At the top of the robot's fixed column we need one piece that carries the display, the top cowl and the dome camera. 60 a year.

Heights count from the column's upper end. Lengths count from the column's back face, positive toward the lift. The column offers four M6 threads, at ±70 mm across and 7 and 37 mm along. The cowl's four M5 screws come down at ±100/−134 and ±60/+56; its underside is 21 mm up, and the spacers bonded under it are 13 mm long at the front pair and 15 mm at the other. The display's bracket, 2 mm thick, shares the front pair. A thin guard strip must be held at ±12 mm across, 3 mm up, with its back at +80. The moving mast passes at +83.

The dome's lead rises between −10 and −120. Someone may lean on the display with 100 N at −300, up to 190 to one side; display and bracket weigh about 2 kg, at −245.

Everything lies in one plane, so a flat plate does the job: 6 mm aluminium 6061-T6, laser cut and tapped.

It bolts to the column with four M6 screws and reaches forward to −151 mm, just past the cowl's front screws. There it is 224 mm wide; behind, 164 mm is enough. An opening of 124 by 113 mm lets the lead and a hand through. That leaves two strips, each 20 mm wide, as the weakest section, at about −30 mm. Leaning at mid-width gives 100 × 270 + 20 × 215 = 31 N m there. With 40 × 6²/6 = 240 mm³ this is 130 MPa, half of yield. A load to one side also twists the plate; that needs a test.

The cowl's screws find M5 threads in the plate. A short nose reaches back to +80, with two M3 threads in its edge for the guard strip; the rest stops at +73, clear of the mast.

The model, in build123d:

```python
"""Crown plate. Its underside, z = 0, lies on the column's upper end; the column's back face is at y = -61, and +Y points toward the lift."""

from build123d import *

COLUMN_Y = -61
HEAD_T = 6
PORTS = [(x, v) for x in (-70, 70) for v in (7, 37)]
FOOT_V = 80
GUARD_Y = COLUMN_Y + FOOT_V
Y = Vector(0, 1, 0)
Z = Vector(0, 0, 1)
CUT = Mode.SUBTRACT
UP = (Align.CENTER, Align.CENTER, Align.MIN)
SIDES = (1, -1)
PITCH = {3: 0.5, 4: 0.7, 5: 0.8, 6: 1, 8: 1.25}
CLEAR = {3: 3.4, 4: 4.5, 5: 5.5, 6: 6.6, 8: 9}


def boss(places, way, d, length, mode=Mode.ADD):
    with Locations(*[Plane(origin=at, z_dir=way) for at in places]):
        Cylinder(d / 2, length, align=UP, mode=mode)


def drill(places, way, d, depth):
    boss(places, way, d, depth, CUT)


def tap(places, way, m, depth):
    """A blind thread, with its core hole three pitches deeper."""
    drill(places, way, m - PITCH[m], depth + 3 * PITCH[m])
    drill(places, way, m, depth)


def figure(plane, corners):
    """A closed outline through (u, v) or (u, v, corner radius)."""
    with BuildSketch(plane) as sketch:
        points = [c[:2] for c in corners]
        turn = sum(a[0] * b[1] - b[0] * a[1] for a, b in zip(points, points[1:] + points[:1]))
        Polygon(*(points if turn > 0 else points[::-1]), align=None)
        for u, v, r in (c for c in corners if len(c) == 3):
            fillet(sketch.vertices().sort_by_distance((u, v, 0))[0], r)
    return sketch.sketch


def mirrored(half):
    """An outline from its +u half."""
    return half + [(-c[0], *c[1:]) for c in half[::-1]]


def panel(plane, u, v, r):
    with BuildSketch(plane) as sketch:
        with Locations((sum(u) / 2, sum(v) / 2)):
            RectangleRounded(abs(u[1] - u[0]), abs(v[1] - v[0]), r)
    return sketch.sketch


CROWN_SCREWS = [(100, -195), (60, -5)]
STRIP_SCREWS = (-12, 12)

with BuildPart() as plate:
    extrude(figure(Plane.XY, mirrored([(112, -212, 8), (112, -170, 20), (82, -110, 30), (82, 12, 6), (38, 12, 4), (30, GUARD_Y, 4)])), HEAD_T)
    extrude(panel(Plane.XY, (-62, 62), (-184, COLUMN_Y - 10), 20), HEAD_T, mode=CUT)
    tap([(x, GUARD_Y, HEAD_T / 2) for x in STRIP_SCREWS], -Y, 3, 8)
    drill([(x, COLUMN_Y + v, 0) for x, v in PORTS], Z, CLEAR[6], HEAD_T)
    drill([(s * x, y, 0) for s in SIDES for x, y in CROWN_SCREWS], Z, 5, HEAD_T)

result = plate.part
```
